In a clip-on current transformer, an insulated 230/400 V conductor of up to 16 mm lies on this part, which covers the coil and shows the installer the direction from source to load, towards -y. With z 0 at the body's rim and the conductor along y, the part fits an opening 27.1 mm (x) by 28.6 mm (y) with 1.3 mm corners, and continues troughs in the end walls of 9 mm radius about z 3.7; core legs of 4 × 13 mm at x ±11 rise through it to z 0.8, and the closed jaw's round window has its crown at z 11.1. Four ribs in the body, beside the core legs, end at z -0.8 and bear the part. It is put in while liquid resin, which then sets, stands at z -6, above a circuit board that reaches z -7.7 and soldered pins at x ±9.2 that reach z -6.7. The yearly need is 150,000, for indoor use.

The conductor needs a smooth bed and the coil an insulating lid, and one thin shell gives both. It is injection moulded in flame-retardant PA6, 0.8 mm thick, in a two-plate mould without slides.

The trough has the same 9 mm radius as those in the body's end walls. An arrow, 14 mm long, is moulded in its floor and points to the load. It stands only 0.2 mm high, so 16.2 mm remain between it and the crown of the window, enough for the 16 mm conductor.

A flat rim fills the opening with 0.1 mm all round. It is cut out at both sides, where the core's legs pass with 0.2 mm or more to spare and cannot be pushed out of place.

A skirt at each end reaches 1.4 mm into the wet resin, which then anchors it, so no clips or screws are needed. The skirts stop 0.3 mm above the circuit board. They are 15 mm wide and so stay between the soldered pins.

The part in CadQuery (millimetres):

```python
"""Saddle. Here z 0 is the underside of the body, whose rim is at z 29 (CT_H)."""

import cadquery as cq

DRAFT = 0.6
PLAY = 0.2  # least gap to the core's legs
FIT = 0.1  # between mouldings that stay
CT_W, CT_D, CT_H, CT_R, CT_WALL = 29.5, 31, 29, 2.5, 1.2
TROUGH_R = 9
TROUGH_Z = 32.7
THIN = 0.8
ARROW_W, ARROW_L, ARROW_H = 5, 14, 0.2
SKIRT_W, SKIRT_Z, GATE_Y = 15, 21.6, 10
CORE_GAP = 18
CORE_D = 13


def block(w, d, z0, z1, x=0, y=0):
    """A box centred on x, y, from z0 up to z1."""
    return cq.Workplane("XY", origin=(x, y, z0)).box(w, d, z1 - z0, centered=(True, True, False))


def along_y(radius, length):
    """A cylinder on the trough's axis."""
    return cq.Workplane("XZ", origin=(0, 0, TROUGH_Z)).circle(radius).extrude(length / 2, both=True)


end = CT_D / 2 - CT_WALL - FIT
plate = block(CT_W - 2 * (CT_WALL + FIT), 2 * end, CT_H - THIN, CT_H).edges("|Z").fillet(CT_R - CT_WALL)
saddle = along_y(TROUGH_R + THIN, 2 * end).intersect(block(CT_W, CT_D, 0, CT_H)).union(plate)

for side in (-1, 1):
    skirt = (
        cq.Workplane(cq.Plane((0, side * (end - 0.5), CT_H - THIN), (1, 0, 0), (0, 0, -1)))
        .rect(SKIRT_W, 1)
        .extrude(CT_H - THIN - SKIRT_Z, taper=DRAFT)
    )
    saddle = saddle.union(skirt)  # its skirts are set in the potting
    saddle = saddle.cut(
        block(CT_W - CORE_GAP + 2 * PLAY, CORE_D + 3 * PLAY, CT_H - 2 * THIN, CT_H, x=side * CT_W / 2)
    )  # the core's legs pass

saddle = saddle.cut(
    block(1, 3, CT_H - 2 * THIN, CT_H, x=CT_W / 2 - CT_WALL - FIT, y=GATE_Y)
)  # pocket for the gate's stub
saddle = saddle.cut(along_y(TROUGH_R, CT_D))

half = [(ARROW_W / 2, ARROW_W - ARROW_L / 2), (ARROW_W / 5, ARROW_W - ARROW_L / 2), (ARROW_W / 5, ARROW_L / 2)]
arrow = (
    cq.Workplane("XY", origin=(0, 0, TROUGH_Z - TROUGH_R + ARROW_H))
    .polyline([(0, -ARROW_L / 2), *half, *[(-x, y) for x, y in reversed(half)]])
    .close()
    .extrude(0.5, both=True)
)
saddle = saddle.union(arrow)  # raised arrow, from source to load
saddle = saddle.cut(along_y(TROUGH_R - ARROW_H, CT_D))

result = saddle
```
